A gearbox and motor, about 10 kg, hang under the belt case of a press. The piece between them lets the gearbox slide to tension the belt. Datum: the gearbox's axis and the case's underside.

- Gearbox: 90 mm square, 79.95 mm pilot 10 mm high, four M6 threads on a 100 mm circle at 45 degrees. A 60 mm nose rises 36 mm from its face.
- The pulley's underside runs 27 mm above the datum; the nose must stay below it.
- Case: a 68 mm hole for the nose, and slots for four M8 screws put in from above, 116 mm apart across and 56 mm along, with 3 mm of travel each way. The screws reach 8.9 mm below the datum.
- An M6 screw from behind, on the middle line and 6 mm below the datum, pulls the piece backward.
- Belt pull: up to 1,670 N forward, 47 mm above the datum.
- Room: 144 mm wide, 65 mm behind the axis, 100 mm in front.
- 120 a year.

Everything arrives from above, below or behind, so a plain plate can take it all. It is milled from S235, 136 x 116 mm with R20 corners, inside the room given.

Thickness is settled by the gearbox's pilot. It is 10 mm high and too wide for the case's 68 mm hole, so the plate must be thicker than 10 mm. The nose asks for less: it rises 36 mm, and the pulley starts 27 mm above the case's underside, so it needs more than 9 mm. At 12 mm the pilot stays 2 mm below the case and the nose clears the pulley by 3 mm. The M8 screws reach 8.9 mm into the plate, or 1.1 diameters, which is enough in steel.

An 80 mm bore centres the gearbox. Its four screws sit in counterbores, because the upper face slides on the case. The four M8 threads go right through, at 116 x 56 mm. The belt's tipping moment is 1,670 x 47 = 78 N m, or about 0.7 kN on each of the two screws that resist it. An M6 thread in the rear edge takes the tensioning screw.

The model, in OpenSCAD:

```openscad
// Drive seat. The origin is on the gearbox's axis, at the plate's underside; the case's underside is at z = 12, and y points to the rear.

$fn = 96;

M6_CLEAR = 6.6;
M6_SINK = [11, 7];
SLIDE_W = 136;
SLIDE_D = 116;
SLIDE_T = 12;
SLIDE_R = 20;
SLIDE_SCREWS = [116, 56];  // a straight key passes outside the tight belt
SLIDE_TAP = 8;
SLIDE_DRAW_TAP = 6;
GEAR_PILOT = 80;
GEAR_CIRCLE = 100;

eps = 0.01;

module slab(w, h, t, r) {
    linear_extrude(t)
        offset(r = r)
            square([w - 2 * r, h - 2 * r], center = true);
}

module through_hole(d) {
    translate([0, 0, -eps])
        cylinder(d = d, h = SLIDE_T + 2 * eps);
}

module gear_screw() {
    through_hole(M6_CLEAR);
    translate([0, 0, SLIDE_T - M6_SINK[1]])
        cylinder(d = M6_SINK[0], h = M6_SINK[1] + eps);
}

module slide_draw_tap() {
    depth = (SLIDE_D - GEAR_PILOT) / 2 + 1;
    translate([0, SLIDE_D / 2 + eps, SLIDE_T / 2])
        rotate([90, 0, 0])
            cylinder(d = SLIDE_DRAW_TAP, h = depth + eps);
}

difference() {
    slab(SLIDE_W, SLIDE_D, SLIDE_T, SLIDE_R);

    through_hole(GEAR_PILOT, $fn = 240);

    for (a = [45 : 90 : 315])
        rotate([0, 0, a])
            translate([GEAR_CIRCLE / 2, 0, 0])
                gear_screw();

    for (x = [-1, 1], y = [-1, 1])
        translate([x * SLIDE_SCREWS[0] / 2, y * SLIDE_SCREWS[1] / 2, 0])
            through_hole(SLIDE_TAP);

    slide_draw_tap();
}
```
